On each side of a robot's head a round ear covers the place where face and back of head meet. This part is the ear's body. The seat is flat, about 125 mm across, with a 60 mm hole in its middle; the joint, 0.6 wide, runs straight through both. The shell is 3.8 thick there and has four M3 threads on a 58 mm square, two in each half.

A lid 98 across will close the ear. It rests 18 mm out from the seat, and its hooks need a 54 mm bore with an edge to catch 3 mm behind the seat. Visitors grab heads by the ears, so the part has to keep the halves together when someone twists with 10 N m. It is seen from close by, in orange. Yearly need: 400.

This is a clamp as much as an ornament. Two screws go into each half of the head, and a spigot of 59.4 mm fills the 60 mm hole, so the ring lines the halves up and then holds them.

The spigot reaches 3 mm in, less than the shell's 3.8, and its inner end is the edge that the lid's hooks catch. Its bore is 54, as they need.

The base is 121 across. It hides nearly all of the flat seat without overhanging it. From there the wall curves in to 103 at the top, 18 mm out, where a 5 mm wide rim supports the lid. Inside, a 2.5 mm floor takes the screws, so their heads lie sunk under the lid.

PA12, sintered, smoothed and painted orange, suits 400 a year: no tool, and tough enough to be pulled at. The outside has no screw or seam. One shape serves both ears.

The model, in build123d:

```python
"""Ear ring. Bridges the seam of the head: two screws go into each half."""

from build123d import *

SIDES = (-1, 1)
DOWN = (Align.CENTER, Align.CENTER, Align.MAX)
SHELL, SKIN = 3, 2.5  # how far the spigot reaches in behind the seat, and the floor's thickness
SLIP = 0.3
CLEAR = {2.2: 2.6, 2.9: 3.3, 3: 3.4, 4: 4.5, 5: 5.5, 6: 6.6, 8: 9, 10: 11}  # clearance holes
LEAD_IN = 0.5  # chamfer round the spigot's end
EAR_D = 121
EAR_TOP_D = 103
EAR_H = 18
EAR_HOLE = 60
EAR_BORE = 54
EAR_SCREWS = 58


def both(points):
    """Points on the +x side, and their mirror images."""
    return [(s * p[0], *p[1:]) for p in points for s in SIDES]


def corners(w, h):
    return both([(w / 2, -h / 2), (w / 2, h / 2)])


def holes(d, places, depth=None):
    """Holes at these places: through all, or flat ended along -z."""
    with Locations(*places):
        Cylinder(d / 2, depth or 4000, align=DOWN if depth else Align.CENTER, mode=Mode.SUBTRACT)


base, top, bore, spigot = EAR_D / 2, EAR_TOP_D / 2, EAR_BORE / 2, EAR_HOLE / 2 - SLIP
with BuildPart() as ring:
    with BuildSketch(Plane.XZ) as profile:
        Polygon((bore, -SHELL), (spigot - LEAD_IN, -SHELL), (spigot, LEAD_IN - SHELL), (spigot, 0), (base, 0), (base - 1.5, EAR_H / 3), (top, EAR_H), (top - 5, EAR_H),
                (base - 5, EAR_H / 3), (base - 5, SKIN), (bore + 1, SKIN), (bore, SKIN - 1), align=None)
        fillet(profile.vertices().sort_by_distance((base - 1.5, EAR_H / 3, 0))[0], 20)
    revolve(axis=Axis.Z)
    holes(CLEAR[3], corners(EAR_SCREWS, EAR_SCREWS))

result = ring.part
```
